The motor's fan needs a wall behind it, so that it pulls air through the windings and does not stir the same air round. Measure rearward from the gear box's rear rim, a flat land at radius 36 to 38.

The fan is 66 mm across and runs from 1.5 to 12.5 mm; it draws air in at its rear, near the middle, and throws it outward. Air leaves forward through two vents in the rim, 38 mm wide, at left and right. The housing's bore is 76.9 mm at the rim and 76.6 at 16 mm, where a spacer ring of radius 36.1 to 37.9 stops the baffle. That distance varies by 0.33 mm either way, yet nothing may rattle.

Four grooves in the bore, about 5.9 mm across, are centred 25.8 mm sideways and 28.6 mm up and down. 60,000 a year.

The difficulty is the tolerance: a rigid piece would either rattle or keep the gear box from seating. I mould a cup in PA6-GF30, 15 mm long, and leave 1 mm free at the gear box's rim. Four small cones on the cup's edge are 1.5 mm high, so closing the tool crushes them by 0.5 mm, and by 0.17 to 0.83 mm over the scatter. They sit at 45°, on solid rim, 7 mm clear of the vents. How much force they keep when warm needs a test.

The cup's wall is 2 mm thick and leaves 3 mm around the fan for air on its way to the vents. The 2 mm rear web stands 1.5 mm behind the blades, close enough to limit leakage, and has a 44 mm eye for the incoming air.

Four lugs, 5.7 mm across at the edge, enter the housing's grooves and stop the cup turning. All of it draws straight from a two-part mould.

The model, in CadQuery:

```python
"""Air baffle. Z points rearward from the cup's edge, which lies 1 mm behind the gear box's rim; X is vertical, Y sideways."""

import cadquery as cq

PIPS = 4
PIP_H = 1.5
BAFFLE_L = 15
EAR_CORE = (25.8, 28.6)
BAFFLE = [(36.1, 0), (38.1, 0), (37.9, BAFFLE_L), (22, BAFFLE_L), (22.1, BAFFLE_L - 2), (35.9, BAFFLE_L - 2)]

# lugs that key it in the housing
lug = cq.Solid.makeCone(2.85, 2.75, 4)
lugs = (
    cq.Workplane("XY")
    .rarray(2 * EAR_CORE[1], 2 * EAR_CORE[0], 2, 2)
    .eachpoint(lambda loc: lug.moved(loc))
    .combine()
    .cut(cq.Workplane("XY").circle(BAFFLE[0][0] + 1).extrude(4))
)

# the gear box's rim crushes these pips, clear of its vents, and so clamps the baffle against the spacer ring
pip = cq.Solid.makeCone(0.8, 0.3, PIP_H, dir=cq.Vector(0, 0, -1))
pips = (
    cq.Workplane("XY")
    .polarArray(BAFFLE[0][0] + 1, 180 / PIPS, 360, PIPS)
    .eachpoint(lambda loc: pip.moved(loc))
)

baffle = (
    cq.Workplane("XZ")
    .polyline(BAFFLE)
    .close()
    .revolve(360, (0, 0, 0), (0, 1, 0))
    .edges("%CIRCLE")
    .edges(cq.selectors.RadiusNthSelector(2))  # inner corner between wall and rear web
    .fillet(1)
    .union(lugs)
    .union(pips)
)

result = baffle
```
